Behind the knee of a prosthetic leg, a hydraulic rod pushes on a forked aluminium lever, and this part joins the two. From the fork's middle plane, the lever's ears start 6.1 mm out on each side and end at recess floors 14 mm out; they are bored 7.955 mm for the pin, and small caps close the recesses. The rod's eye, 12 mm wide, swings on a PTFE-lined bush made for an 8 mm f7 journal. The rod pushes with up to 9.5 kN, and swings at every step. The place is open to rain, and the rod must come off for overhaul. The yearly need is 4,000.

The load sets the material. Each ear takes 4.75 kN; with the reactions at mid-ear and the eye's load spread over its width, the moment is 33.5 N m. On 50 mm³ that is about 670 MPa, too much for soft stainless bar. Hardened 420 carries it, resists rain and gives the lined bush a hard journal.

The pin is turned from both ends, hardened and ground to 7.98 mm, within f7. It is a plain cylinder, so it can be ground in one pass and pressed out either way at overhaul. It is held by a press fit in the ears, 0.025 mm tight on the diameter, and the bush turns on it.

Its 28 mm length fills both ears up to the recess floors. Chamfers of 0.6 mm lead it into the aluminium without shaving the bores.

CAD program (CadQuery, mm):

```python
"""Rod pin, along z from one end at z = 0; the fork's middle plane is at z = 14."""

import cadquery as cq

LEAD_IN = 0.6
ROD_PIN_D = 7.98
ROD_PIN_L = 28

# A round pin with a lead-in at both ends
result = (
    cq.Workplane("XY")
    .circle(ROD_PIN_D / 2)
    .extrude(ROD_PIN_L)
    .faces("<Z or >Z")
    .edges()
    .chamfer(LEAD_IN)
)
```
